- On a hollow shaft in ultra-high vacuum, holds a magnet rotor and the front bearings' inner rings together. When undone, it must also start the rear bearing off its seat.
- Datum: the rotor's end face, z = 0.
- Shaft: 17-4PH, thread M72 x 1 up to z = 5, then a 70.02 mm journal.
- Rear bearing: inner ring 70 mm inside and 75.6 mm outside, front face at z = 6.5, pressed on by 0.02 mm. Its outer ring, from 80.4 mm outwards, stands still and must not be touched.
- Fixed wall round it: 86.8 mm bore.
- Must not loosen with reversing torque of 42 Nm on the rotor or in a 250 °C bake.
- No organics, no trapped gas.
- 150 a year.

Stainless threads seize easily after a bake in vacuum, so this nut, turned from 17-4PH like the shaft, is silver-plated. The silver keeps it from galling on the 17-4PH shaft, with no grease.

The body is 83 mm across, which leaves more than 1.5 mm to the wall. At the rear it steps down to a boss 75.5 mm across and 0.8 mm high. The boss touches only the bearing's inner ring and clears the standing outer ring. Unscrewing the nut therefore drives the bearing 5 mm along its seat without loading its balls, before the threads part.

Four slots, 6 mm wide and 2.5 mm deep, take a hook spanner, since there is no room for a hexagon. A radial M3 hole, 2.85 mm from the front face, takes a set screw with a silver tip. It locks the nut on the thread without bruising it, and stays on the thread in the bake, because the nut is of the shaft's own steel and grows with it. From 20 to 250 °C a nut of 316L would outgrow the 17-4PH shaft by 36 mm x 5.5e-6/K x 230 K = 0.046 mm in radius, so the tip would lift off the thread, the clamp would slacken and the nut could work loose.

The part in CadQuery (millimetres):

```python
"""Keeper nut, of 17-4PH to grow with its shaft, silver-plated."""

import cadquery as cq

BREAK = 0.3
NUT_THREAD = 72
NUT_D, NUT_L, NUT_BOSS_D, NUT_BOSS_L = 83, 6.5, 75.5, 0.8
NUT_SLOTS, NUT_SLOT_FIRST, NUT_SLOT_W, NUT_SLOT_DEPTH = 4, 45, 6, 2.5  # for a hook spanner
NUT_LOCK_D = 3
NUT_LOCK_Z = (NUT_L - NUT_BOSS_L) / 2

back = NUT_L - NUT_BOSS_L
nut = (
    cq.Workplane("XY")
    .circle(NUT_D / 2)
    .extrude(back)
    .edges("%CIRCLE")
    .chamfer(BREAK)
    .faces(">Z")
    .workplane()
    .circle(NUT_BOSS_D / 2)
    .extrude(NUT_BOSS_L)
    .faces(">Z")
    .workplane()
    .hole(NUT_THREAD)
)

slot = (
    cq.Workplane("XY")
    .rect(2 * NUT_SLOT_DEPTH, NUT_SLOT_W)
    .extrude(NUT_L)
    .edges("|Z")
    .fillet(NUT_SLOT_W / 4)
    .val()
)
slots = (
    cq.Workplane("XY")
    .polarArray(NUT_D / 2, NUT_SLOT_FIRST, 360, NUT_SLOTS)
    .eachpoint(lambda loc: slot.moved(loc))
)
lock = cq.Workplane("YZ", origin=(0, 0, NUT_LOCK_Z)).circle(NUT_LOCK_D / 2).extrude(NUT_D / 2)

result = nut.cut(slots).cut(lock)
```
